A bright frame is wanted round the face plate of a glove's wrist box, to give a plain moulded cover a finished look. It lies in a recess 57.8 by 28.8 mm and 0.8 mm deep, whose corners have a radius of 3.4 mm along one long side and 9.4 mm along the other. The face plate, 52.4 by 23.4 mm and 1 mm thick, lies centred on the same floor, and its edge should be shielded from fingernails. The frame carries no load, but sleeves brush over it and it is wiped daily; 30,000 are needed a year.

A bright metal look on a closed ring with two corner sizes, at a low price, points to injection-moulded ABS with chrome plating. ABS takes plating well, and the ring leaves the mould in its final shape.

Outside it measures 57.3 by 28.3 mm, which leaves 0.25 mm all round in the recess for moulding tolerance and the plating. The ring is 2.1 mm wide, so its opening clears the face plate by 0.35 mm on each side.

It is 1.8 mm high. That puts it 0.8 mm above the plate, enough to keep a fingernail from the plate's edge, and 1 mm above the cover round it. Both top edges have a 0.8 mm radius, so sleeves slide over them. A sharp edge would also gather plating.

The underside is flat, for bonding to the recess floor. No pins or hooks are needed, as nothing pulls on it.

CAD program (build123d, mm):

```python
"""Bezel."""

from build123d import *

PLAY = 0.25  # a side, between two mouldings
BOX_W = 61
BOX_D = 32
BOX_FRONT_R = 5
BOX_REAR_R = 11
RECESS_IN = 1.6
BEZEL_W = 2.1
BEZEL_H = 1.8
FACE_T = 1
BEZEL_IN = RECESS_IN + PLAY


def pattern(corners):
    with BuildSketch() as flat:
        with BuildLine():
            Polyline([c[:2] for c in corners], close=True)
        make_face()
        for x, y, radius in corners:
            if radius:
                fillet(flat.vertices().sort_by_distance((x, y, 0))[0], radius)
    return flat.face()


def box_outline(inset):
    w, d, front, rear = BOX_W / 2 - inset, BOX_D / 2 - inset, max(BOX_FRONT_R - inset, 0.5), BOX_REAR_R - inset
    return [(-w, -d, rear), (w, -d, rear), (w, d, front), (-w, d, front)]


outer, inner = (pattern(box_outline(inset)) for inset in (BEZEL_IN, BEZEL_IN + BEZEL_W))
with BuildPart() as part:
    with BuildSketch():
        add(outer)
        add(inner, mode=Mode.SUBTRACT)
    extrude(amount=BEZEL_H)
    fillet(part.edges().group_by(Axis.Z)[-1], BEZEL_H - FACE_T)

result = part.part
```
